- One of two pins, top and bottom, on which the sheet-steel cover of an electrical box swings about 98 degrees round a vertical axis.
- Datum: inner face of the cover's lip.
- Cover lip: 1.5 mm thick, with a 5.1 mm hole countersunk at 90 degrees to 7 mm on the outside. Nothing may stand proud there.
- Box lug: 1.5 mm thick, from 0.5 to 2.0 mm inside the datum, with an 8 mm hole. A 0.5 mm shim, bore 8, fills the top gap.
- The cover is placed over the lugs first, so the pin has to enter from inside, through the lug.
- Load: the cover with its fittings weighs about 21 N, 275 mm from the axis, and the pins are 220 mm apart. Side load: 21 x 275 / 220 = 26 N on each.
- It stays in for good. Dry rooms.
- 3,000 a year.

The pin must turn in the lug but be fixed to the cover, so it is a shoulder rivet. It is turned from C10C, a steel soft enough for its 5 mm tail to be squeezed into the countersink, where it fills the 7 mm mouth and ends flush. Zinc plating is enough for dry rooms.

The shoulder is 7.85 mm in diameter, 0.15 mm less than the lug's hole, so it passes through the lug and then turns there. Its step seats on the lip round the smaller hole and takes the squeeze. It is 2.6 mm long: the lug ends 2.0 mm from the lip, which leaves 0.6 mm under the head, and setting the tail cannot clamp the hinge.

The head is 11 mm across. It overlaps the lug's hole by 1.5 mm all round, so the lug cannot slip off. Strength decides nothing here: 26 / (7.85 x 1.5) = 2.2 MPa in the lug.

The model, in FreeCAD:

```python
"""Hinge pin."""

import FreeCAD as App
import Part
from FreeCAD import Vector

SKIN = 1.5
PLAY = 0.2
BOTTOM = 2
HINGE_D = 8
HINGE_PLAY = 0.15
HINGE_SINK = 7
TAIL_D = 5


def hinge_profile(as_set=True):
    r, tail, sink, top = (HINGE_D - HINGE_PLAY) / 2, TAIL_D / 2, HINGE_SINK / 2, BOTTOM + 3 * PLAY
    end = [(0, -SKIN), (sink, -SKIN), (tail, sink - tail - SKIN)] if as_set else [(0, -SKIN - 0.45), (tail, -SKIN - 0.45)]
    return end + [(tail, 0), (r, 0), (r, top), (5.5, top), (5.5, top + 1.5), (0, top + 1.5)]


profile = hinge_profile()

points = [Vector(x, 0, z) for x, z in profile]
face = Part.Face(Part.makePolygon(points + points[:1]))
result = face.revolve(Vector(0, 0, 0), Vector(0, 0, 1), 360)
Part.show(result)
```
